- One blade of a two-blade folding propeller that turns anticlockwise seen from above. Six per drone, 360 a year.
- Datum: the upright pivot, 32 mm from the rotor's axis.
- Pivot: an aluminium bush, 20 mm outside and 16 mm high, turns on a post; the blade must grip it for good.
- Thrust washers of 30 mm lie above and below the bush. A stop block on the hub begins 16.3 mm inboard of the pivot. The hub's plate lies 8.5 mm below the bush's middle and its cap 9.5 mm above; both reach 23 mm outboard of the pivot.
- The next rotor's axis is 825 mm away, so the tip must stay within 410 mm of its own.
- Speed: 3,050 rpm in hover, 4,200 at most. Lift: 52 N a blade in hover; 133 N for strength.
- Folds by 90° to lie beside its twin.
- Sun, rain and crop spray. Both blades of a pair must weigh the same.

Repeatable weight and a twisted aerofoil, 360 times a year, call for a mould. Glass-filled nylon has the strength and withstands knocks.

The blade is 370 mm long from the pivot, which puts the tip at 402 mm. The chord is widest, 77 mm, at 98 mm out with 21° of pitch, and falls to 24 mm and 8° at the tip.

Its own pull rules the root: 0.11 kg centred 0.17 m out, at 440 rad/s, gives 3.6 kN. The eye is a solid 32 mm ring moulded round the bush, and its two sides carry about 20 MPa on average. I expect more than twice that beside the bush, so it needs a spin test.

A flat in the bore, 1 mm deep over the full height, lets the blade grip the bush for good. In a smooth bore only the nylon's shrinkage would keep the bush from turning, and creep and damp would loosen that. The flat is on the outboard side, where the pull doesn't press. I ask the bush's designer for the matching flat, 1 mm deep over all 16 mm, and the moulder lays the bush in with it toward the tip.

Over the outer half, the leading edge stands about 13 mm above the eye's mid-plane. The pull then works against the lift's bending.

A rib and an oval boss thicken the shank on top. Narrow grooves from below keep those walls thin enough to mould without sinks.

The model, in FreeCAD:

```python
"""Blade CCW."""

import math
import FreeCAD as App
import Part
from FreeCAD import Vector

LUG_D = 32
LUG_T = 16
BUSH_FLAT = 1  # depth of the flat on the bush and in its bore
BLADE = [(7, 12.5, 26, 0, 10.6, 0), (20, 14, 29, 3, 10.2, 0.7), (34, 15.5, 37, 11, 9.2, 3), (50, 16.5, 48, 19, 8.2, 6.3), (72, 18, 67, 22, 6.8, 9.7), (98, 19, 77, 21, 6, 11.9), (130, 19, 75, 18, 5.7, 12.8),
         (175, 18, 68, 15, 5.1, 13), (235, 16, 57, 12.5, 4.2, 13), (295, 14, 44, 10.5, 3.2, 13), (345, 12, 32, 9, 2.4, 12.8), (370, 10, 24, 8, 2, 12.6)]
ROOT_RIBS = [((12, 1), (36, 10, 6.4)), ((28, 4), (22, 8, 9))]  # centres and half axes of the spindle that runs from the eye into the blade, and of the oval boss on it
BLADE_GROOVES, GROOVE_SLOT, EYE_BUSH_D = [(8, (11.5, 1), (78, 6.2)), (2, (14, 2.5), (84, 4.7)), (-4, (13.5, 1.2), (88, 2.8)), (-10.5, (11, -1.6), (86, 0.4))], 1.8, 20
BOSS_GROOVES, BOSS_SLOT = [(8, (20, 4.2), (36, 4.8)), (2, (19, 5.2), (37, 5.4))], 1.4  # two of them go deeper under the boss
LEFT = Vector(0, 1, 0)


def blade_frame(row):
    """Leading edge, and the ways along and across the chord, of one station."""
    x, lead, chord, pitch, thick, height = row
    c, s = math.cos(math.radians(pitch)), math.sin(math.radians(pitch))
    return Vector(x, lead, height), Vector(0, -c, -s) * chord, Vector(0, -s, c)


def blade_skin(row, side):
    """The upper or lower curve of a cambered aerofoil, from its round nose to its blunt trailing edge."""
    nose, chord, up = blade_frame(row)
    thick, camber = row[4], 0.035 * chord.Length * min(row[3] / 7, 1)
    half = lambda t: 5 * thick * (0.2969 * t ** 0.5 - 0.126 * t - 0.3516 * t ** 2 + 0.2843 * t ** 3 - 0.1036 * t ** 4) + 0.4 * t
    points = [nose + chord * t + up * (4 * camber * t * (1 - t) + side * half(t)) for t in ((k / 6) ** 2 for k in range(7))]
    skin = Part.BSplineCurve()
    skin.interpolate(Points=points, Parameters=[float(k) for k in range(7)])
    return skin


def blade_section(row):
    upper, lower = blade_skin(row, 1), blade_skin(row, -1)
    tail = Part.LineSegment(upper.EndPoint, lower.EndPoint)
    return Part.Wire([upper.toShape(), tail.toShape(), lower.toShape()])


def blade_foil():
    return Part.makeLoft([blade_section(row) for row in BLADE], True, False, False, 8)


def blade_lug():
    """A barrel-sided eye, which draws from both halves of the mould."""
    r, h = LUG_D / 2, LUG_T / 2
    low, high = Vector(1 - r, 0, -h), Vector(1 - r, 0, h)
    barrel = Part.Arc(low, Vector(-r, 0, 0), high).toShape()
    rest = Part.makePolygon([high, Vector(0, 0, h), Vector(0, 0, -h), low])
    half = Part.Face(Part.Wire([barrel] + rest.Edges))
    return half.revolve(Vector(0, 0, 0), Vector(0, 0, 1), 360)


def blister(centre, halves):
    """The upper half of a spindle along x, from x = 0 on."""
    ball = Part.makeSphere(1).rotated(Vector(0, 0, 0), Vector(0, 1, 0), 90)
    stretch = App.Matrix()
    stretch.scale(Vector(*halves))
    spindle = ball.transformGeometry(stretch).translated(Vector(centre[0], centre[1], 0))
    return spindle.common(Part.makeBox(500, 60, 20, Vector(0, centre[1] - 30, 0)))


def blade_groove(y, near, far, width=GROOVE_SLOT):
    """A drafted slot with a sloping floor."""
    def slot(wide, drop):
        a, b = (Vector(x, y, z - drop) for x, z in (near, far))
        along = (b - a).normalize() * (wide / 2)
        side = LEFT * (wide / 2)
        return Part.Wire([
            Part.LineSegment(a - side, b - side).toShape(),
            Part.Arc(b - side, b + along, b + side).toShape(),
            Part.LineSegment(b + side, a + side).toShape(),
            Part.Arc(a + side, a - along, a - side).toShape(),
        ])
    return Part.makeLoft([slot(width, 0), slot(width + 0.5, 14)], True, True)


def blade_shape():
    """The eye is a solid ring, moulded round its bush."""
    foil, spindles = blade_foil(), [blister(*rib) for rib in ROOT_RIBS]
    grooves = [blade_groove(*groove) for groove in BLADE_GROOVES] + [blade_groove(*groove, BOSS_SLOT) for groove in BOSS_GROOVES]
    whole = blade_lug().fuse(foil).fuse(spindles).removeSplitter()
    # the bush's bore; its flat, on the outboard side, keeps the bush from turning
    bore = Part.makeCylinder(EYE_BUSH_D / 2, 2 * LUG_T, Vector(0, 0, -LUG_T))
    flat = Part.makeBox(EYE_BUSH_D, EYE_BUSH_D, 2 * LUG_T, Vector(EYE_BUSH_D / 2 - BUSH_FLAT, -EYE_BUSH_D / 2, -LUG_T))
    whole = whole.cut(bore.cut(flat))
    return whole.cut(grooves).removeSplitter()


result = blade_shape()
Part.show(result)
```
